A 235 kg machinery skate is craned by four swinging handles, two on each side plate. Design one handle.
- It turns in two closed steel eyes, each 12 mm thick with a 15.5 mm bore, 76 mm apart between centres. Their axis is level and stands 15.5 mm out from the side plate.
- It hangs flat when idle and swings up through 180 degrees.
- Bolt heads stand 4 mm out of the plate behind it, and it must clear them while hanging.
- Hanging, it stays within the eyes, which reach 32.5 mm from the plate.
- A sling or gloved hand needs 40 mm of opening.
- Slings at 60 degrees can put half the skate's weight on one handle: 1,330 N.
- Hire use: knocks, wet and dirt. 1,200 a year.

The eyes are closed, so the handle must thread through them before it becomes a ring. I bend it from 14 mm round S355 into an open link, slip the eyes on, then close it to an oval and butt-weld the ends across a 1 mm gap.

The bend radius of 30 mm is set by the opening: 40 mm needs at least (40 + 14)/2 = 27 mm. The eyes pass it too. On the curve, a 12 mm thick eye needs 37 − √(23² − 6²) = 14.8 mm of bore, and it has 15.5. The same radius gives an opening of 46 mm. With 102 mm straights the link measures 176 × 74 mm outside.

Taken as a plain beam across the link's 162 mm, the sling run sees 1,330 × 162/4 = 54 N m, or 200 MPa. The joint lies in that run, away from the eyes so no bead turns in them. It must therefore be welded through the full section. Square ends would not allow that: an arc reaches only 3 or 4 mm into a 1 mm gap from each side, which would leave at least 6 mm of the 14 unfused in the middle. So both ends are bevelled at 30 degrees from the link's front and back, 6 mm deep to a 2 mm land, which the arc can fuse. They are welded from both sides and ground flush for the sling.

Hanging, the bar clears the bolt heads by 4.5 mm.

The part in OpenSCAD (millimetres):

```openscad
// Handle. An oval link along x that hangs from its upper run; its ends meet in the lower one.
//
// Origin on the eyes' axis, midway between them; y points up and z out from the side plate.

$fn = 96;

handle_d = 14;
handle_r = 30;
handle_straight = 102;
handle_gap = 1;
land = 2;             // flat left in the middle of each end
bevel = 1 / sqrt(3);  // tangent of the bevels' 30 degrees
eps = 0.01;

half = handle_straight / 2;
drop = -2 * handle_r;

// Straight round bar along x
module run(from, to, y) {
    translate([from, y, 0])
        rotate([0, 90, 0])
            cylinder(d = handle_d, h = to - from);
}

module bend() {
    translate([half, drop / 2, 0])
        rotate([0, 0, -90])
            rotate_extrude(angle = 180)
                translate([handle_r, 0])
                    circle(d = handle_d);
}

// A V from the front and one from the back, with their points in the gap
module weld_bevels() {
    point = land / 2 - handle_gap / 2 / bevel;
    wide = (handle_d - point) * bevel;
    translate([0, drop, 0])
        rotate([90, 0, 0])
            linear_extrude(height = 2 * handle_d, center = true)
                for (s = [-1, 1])
                    polygon([[0, s * point], [wide, s * handle_d], [-wide, s * handle_d]]);
}

// It is closed and butt-welded once its eyes are threaded on; drawn with the weld's gap and bevels
difference() {
    union() {
        run(-half - eps, half + eps, 0);
        for (m = [0, 1])
            mirror([m, 0, 0]) {
                run(handle_gap / 2, half + eps, drop);
                bend();
            }
    }
    weld_bevels();
}
```
